- Outer half of the gear housing on a robot's swinging right wheel arm.
- Datum: motor axis at its mounting face; (u aft, v up), w outward; mm.
- Gears inside, to w 15.2: two, 24.7 across, on 2 mm pins at (14.0, 5.4) and (29.0, 5.6), pin ends w 16.4; one, 28.4 across, at the axle (45, −2). The first gear is so wide only from w 2.1 to 5.2, and ends at w 10.2; the second only from w 6.1 to 9.4. The first pin is held here.
- Axle bush 9 x 4.5, from w 15.5.
- Lid: joint at w 5.5, 2.2 mm tapping screws at (21.5, 18.7), (63.5, 2), (52, −19.3).
- Pivot bearing on the motor axis: bore 8.4, w 19 to 21.
- Spring: 8.4 N aft at (−5.5, 29), w 7.
- Switch lever, pressed at (−7.7, 25.9), w 0.5 to 3.
- Tyre 64 x 19, middle w 27.5, carries 9 N and throws dirt.
- Stops: roof at v 21.6; slot end at (7, 23.6) after 27° of drop.
- 100,000 yearly.

One piece has to hold the gear pins, axle bush and pivot in line, so I mould it in ABS with 1.5 mm walls. It opens at the lid joint, and everything draws along w, so that two plates are enough. Under the mudguard only steel from the joint's side can form the housing's outside. Elsewhere that narrows by 1° away from the joint, which would trap this steel by 0.17 mm. So this stretch widens by 1° from the joint to the mudguard instead, which makes its wall 1.8 mm thick at w 15.5.

The wall follows the gears with about 0.5 mm of room, except at the upper screw: a full round boss would come within 0.06 mm of the second gear, which has as much play on its pin and could rub. So the boss is cut back to 12.8 mm from the second pin's axis, from the joint to w 10; that gives 0.4 mm of room and leaves 1.4 mm round the screw's hole. An 8 mm trunnion turns in the pivot bearing, and its 11 mm shoulder stops 0.3 mm short of the bearing's face.

The spring pulls on a horn 3 mm thick, which widens from 5.2 at its tip to 7.5 at v 19. Up to there a web braces it, which leaves 10 mm free: 8.4 x 10 / (3 x 7.5² / 6) = 3 MPa, low enough for a load that never goes away. A 3 mm finger beside it works the switch.

The upper screw lug ends at v 21.5 and meets the roof; the horn meets the slot's end. A curved mudguard at radius 34, 2 mm outside the tyre, stands behind it and catches thrown dirt.

The part in CadQuery (millimetres):

```python
"""Right arm case. x is u and y is v. arm_case() is drawn with z = w; the last step mirrors it, so the finished part's z is -w."""

from math import acos, atan2, copysign, cos, degrees, dist, radians, sin, tan
import cadquery as cq

DRAFT, SHUT_OFF = 0.6, 3  # degrees: on walls, and where steel shuts on steel
PILOT = 1.7
ARM_X = 100.5
AXLE = (45, -2)
TYRE_W = 19
TYRE_X = 128
ARM_SPLIT, ARM_W, ARM_WALL = 5.5, 17, 1.5
TRUNNION_D = 8
SADDLE_X = (96, 120.5)
HORN, HORN_R, FINGER_D = (-8.5, 28.6), 2.6, 3
HORN_WEB_H = 19  # above the pivot; the web braces the horn against the first gear's wall
HOOK = (-5.5, 29)
EYE_D = 1.8
ARM_SCREWS = [(21.5, 18.7), (63.5, 2), (52, -19.3)]
PINION = (0.5, 12, 0.3)
WHEEL_48 = (0.5, 48, -0.3)
PINION_13 = (0.6, 13, 0.3)
WHEEL_46 = (0.6, 46, -0.3)
PIN_D = 2
PIN_L = 16
BUSH_OD = 9
BUSH_L = 4.5


def apart(first, second):
    """Centre distance of two gears."""
    return first[0] * (first[1] + second[1]) / 2


def polar(length, angle, start=(0, 0)):
    return start[0] + length * cos(radians(angle)), start[1] + length * sin(radians(angle))


def heading(a, b):
    return degrees(atan2(b[1] - a[1], b[0] - a[0]))


def lean(height, draft=DRAFT):
    return height * tan(radians(draft))


def elbow(a, reach_a, b, reach_b):
    """The point at these distances from a and b, to the left of the way from a to b."""
    span = dist(a, b)
    return polar(reach_a, heading(a, b) + degrees(acos((reach_a**2 + span**2 - reach_b**2) / (2 * reach_a * span))), a)


FIRST_PIN = polar(apart(PINION, WHEEL_48), 21)
SECOND_PIN = elbow(FIRST_PIN, apart(PINION, WHEEL_48), AXLE, apart(PINION_13, WHEEL_46))
FINGER = polar(27, heading((0, 0), HORN))


def disc(at, d):
    return cq.Face.makeFromWires(cq.Wire.makeCircle(d / 2, cq.Vector(at[0], at[1], 0), cq.Vector(0, 0, 1)))


def discs(points, d):
    return [disc(at, d) for at in points]


def belted(a, ra, b, rb):
    """The outline that a belt takes round two circles."""
    way, spread = heading(a, b), degrees(acos((ra - rb) / dist(a, b)))
    p = [polar(ra, way + spread, a), polar(ra, way - spread, a), polar(rb, way - spread, b), polar(rb, way + spread, b)]
    outline = (
        cq.Workplane("XY")
        .moveTo(*p[0])
        .threePointArc(polar(ra, way + 180, a), p[1])
        .lineTo(*p[2])
        .threePointArc(polar(rb, way, b), p[3])
        .close()
    )
    return cq.Face.makeFromWires(outline.val())


def merged(*faces):
    return faces[0].fuse(*faces[1:]).clean().Faces()[0]


def smoothed(face, r):
    """The outline with all its corners rounded."""

    def is_corner(vertex):
        ways = [
            edge.tangentAt(t)
            for edge in face.Edges()
            for t, end in ((0, edge.startPoint()), (1, edge.endPoint()))
            if (end - vertex.Center()).Length < 1e-4
        ]
        return ways[0].cross(ways[-1]).Length > 0.01

    return face.fillet2D(r, [vertex for vertex in face.Vertices() if is_corner(vertex)])


def inset(face, by, z):
    """The wire of a smooth outline of arcs, moved inwards by this much and set at this height."""
    arcs = []
    for edge in face.outerWire().Edges():
        centre, middle = edge.arcCenter(), edge.positionAt(0.5)
        probe = middle + (middle - centre).normalized() * 0.01
        bulges = face.distance(cq.Vertex.makeVertex(probe.x, probe.y, probe.z)) > 1e-3
        shift = -by if bulges else by
        points = [
            p + (p - centre).normalized() * shift + cq.Vector(0, 0, z)
            for p in (edge.startPoint(), middle, edge.endPoint())
        ]
        arcs.append(cq.Edge.makeThreePointArc(*points))
    return cq.Wire.assembleEdges(arcs)


def prism(face, z0, z1, draft=DRAFT):
    """The smooth outline drawn out from z0 to z1; it narrows on its way by the draft."""
    wires = [inset(face, 0, z0), inset(face, lean(abs(z1 - z0), draft), z1)]
    return cq.Workplane(obj=cq.Solid.makeLoft(wires, True))


def turned(profile, at=(0, 0)):
    """A solid of revolution from (radius, z) points."""
    return (
        cq.Workplane("XZ")
        .polyline(profile)
        .close()
        .revolve(360, (0, 0), (0, 1))
        .rotate((0, 0, 0), (0, 0, 1), 180)
        .translate((at[0], at[1], 0))
    )


def peg(at, d, z0, z1, draft=DRAFT):
    """A round prism from z0 to z1; it narrows on its way by the draft."""
    return turned([(0, z0), (d / 2, z0), (d / 2 - lean(abs(z1 - z0), draft), z1), (0, z1)], at)


def rooted(at, d, foot, top, r, draft=DRAFT):
    """A boss that stands on a face at foot with a radius round its root, on a skirt that lies sunk in that face."""
    skirt, sunk = d / 2 + r + 0.1, foot - copysign(0.5, top - foot)
    tip = d / 2 - lean(abs(top - foot), draft)
    return (
        turned([(0, sunk), (skirt, sunk), (skirt, foot), (d / 2, foot), (tip, top), (0, top)], at)
        .edges()
        .filter(lambda edge: edge.geomType() == "CIRCLE" and abs(edge.radius() - d / 2) < 1e-3)
        .fillet(r)
    )


ARM_INSIDE, ARM_RADIUS = (ARM_WALL, ARM_W - ARM_WALL), ARM_WALL / 2
PIN_W = 0.4
PIN_SEAT = PIN_D - 0.02
FIRST_W = (2.1, 5.2, 10.2)
SECOND_W = (6.1, 9.4, 15.2)
OUTER_BUSH_W = ARM_W - ARM_WALL
FENDER_R, FENDER_ARC = 34, (-14, 42)
WHEEL_W = TYRE_X - ARM_X


def arm_plan(by=0):
    """The room round the gears, or with by the outside of its wall."""
    rooms = [((0, 0), 12.3), (FIRST_PIN, 13), (SECOND_PIN, 13), (AXLE, 14.8)]
    return merged(*(disc(at, 2 * (r + by)) for at, r in rooms), disc((AXLE[0] + 6, AXLE[1]), 2 * (13.5 + by)))


def arm_outline():
    return smoothed(merged(arm_plan(ARM_WALL), *discs(ARM_SCREWS, 5.6)), ARM_RADIUS)


def arm_room():
    return smoothed(arm_plan().cut(*discs(ARM_SCREWS, 5.3)).clean().Faces()[0], ARM_RADIUS + 0.25)


def sector(r0, r1, arc, at, z0, z1, draft=DRAFT):
    """A piece of a ring, drawn out from z0 to z1; all its flanks lean in by the draft."""
    inward = lean(abs(z1 - z0), draft)
    ring = turned([(r0, z0), (r1, z0), (r1 - inward, z1), (r0 + inward, z1)], at)
    # The wedge between the two ends leans along its middle line
    corners = [at, polar(2 * r1, arc[0], at), polar(2 * r1, arc[1], at)]
    outline = cq.Wire.makePolygon([cq.Vector(x, y, z0) for x, y in corners], close=True)
    slide = polar(inward / sin(radians((arc[1] - arc[0]) / 2)), sum(arc) / 2)
    wedge = cq.Solid.extrudeLinear(cq.Face.makeFromWires(outline), cq.Vector(slide[0], slide[1], z1 - z0))
    return ring.intersect(cq.Workplane(obj=wedge))


def bush_seat(at, mouth, floor):
    """It grips over 2.8 mm above the floor, and is led in by a cone."""
    r, grip = BUSH_OD / 2 - 0.04, floor + copysign(2.8, mouth - floor)
    return turned([(0, floor), (r, floor), (r, grip), (r + 0.3, mouth), (0, mouth)], at)


def fender_land():
    """The block of the mould that rises under the mudguard."""
    arc = (FENDER_ARC[0] - 1, FENDER_ARC[1] + 1)
    return sector(14, FENDER_R + 2, arc, AXLE, ARM_INSIDE[1], ARM_SPLIT, -2 * SHUT_OFF)


def arm_case():
    floor, tip = ARM_INSIDE[1], WHEEL_W + TYRE_W / 2
    outline = arm_outline()
    case = prism(outline, ARM_SPLIT, ARM_W, 1)
    # Under the mudguard the outside is formed from the joint, and so widens away from it
    case = case.union(prism(outline, ARM_SPLIT, floor, -1).intersect(fender_land()))
    # The horn with its web, the spring's eye and the switch's finger, the mudguard, and the outer trunnion with its shoulder
    horn = merged(
        *(belted((u, 0), HORN_R, HORN, HORN_R) for u in (0, HORN[0] + 2)),
        belted(HORN, HORN_R - 0.1, HOOK, 2),
    )
    horn = cq.Solid.extrudeLinear(horn.translate(cq.Vector(0, 0, ARM_SPLIT)), cq.Vector(0, 0, 3))
    web = cq.Workplane("XY", origin=(HOOK[0], 0, ARM_SPLIT)).box(FIRST_PIN[0] - HOOK[0], HORN_WEB_H, 3, centered=False)
    case = case.union(cq.Workplane(obj=horn).union(web))
    case = case.union(peg(FINGER, FINGER_D, ARM_SPLIT, 0.5))
    tyre_room = peg(AXLE, 2 * (FENDER_R + lean(tip - ARM_W)), tip, ARM_W).faces("<Z").edges().fillet(ARM_RADIUS)
    case = case.union(sector(15, FENDER_R + 1.6, FENDER_ARC, AXLE, floor, tip).cut(tyre_room))
    case = case.union(peg((0, 0), TRUNNION_D, ARM_W, SADDLE_X[1] + 2 - ARM_X))
    case = case.union(rooted((0, 0), TRUNNION_D + 3, ARM_W, SADDLE_X[1] - 1.3 - ARM_X, ARM_RADIUS, 1))
    case = case.union(rooted(AXLE, BUSH_OD + 3.4, ARM_W, OUTER_BUSH_W + BUSH_L, ARM_RADIUS, 1))
    case = case.cut(prism(arm_room(), ARM_SPLIT, floor, 0.8).faces(">Z").edges().fillet(ARM_RADIUS))
    # The upper screw's boss is cut back beside the second gear
    case = case.cut(peg(SECOND_PIN, 25.6, ARM_SPLIT, SECOND_W[1] + 0.6, 0.8))
    case = case.union(rooted(FIRST_PIN, 4.3, floor, FIRST_W[2] + 0.3, ARM_RADIUS))
    case = case.cut(peg((0, 0), TRUNNION_D - 3.4, floor, SADDLE_X[1] + 0.5 - ARM_X))
    # The axle gear runs on the end of the bush, and its gate clears the floor in this recess
    case = case.cut(peg(AXLE, BUSH_OD + 4.4, floor, floor + 0.35, 45))
    case = case.cut(bush_seat(AXLE, OUTER_BUSH_W + BUSH_L, floor + 0.35))
    for pin in (FIRST_PIN, SECOND_PIN):
        case = case.union(peg(pin, 4.4, ARM_W, PIN_W + PIN_L + 1.05, 0))
    case = case.cut(peg(FIRST_PIN, PIN_SEAT, ARM_SPLIT, PIN_W + PIN_L + 0.05, 0))
    case = case.cut(peg(SECOND_PIN, PIN_D + 0.1, ARM_SPLIT, PIN_W + PIN_L + 0.05, 0))
    case = case.cut(peg(HOOK, EYE_D, ARM_SPLIT, ARM_W, 0))
    for screw in ARM_SCREWS:
        case = case.cut(peg(screw, PILOT + 0.1, ARM_SPLIT, floor, 0.7))
    return case


result = arm_case().mirror("XY")
```
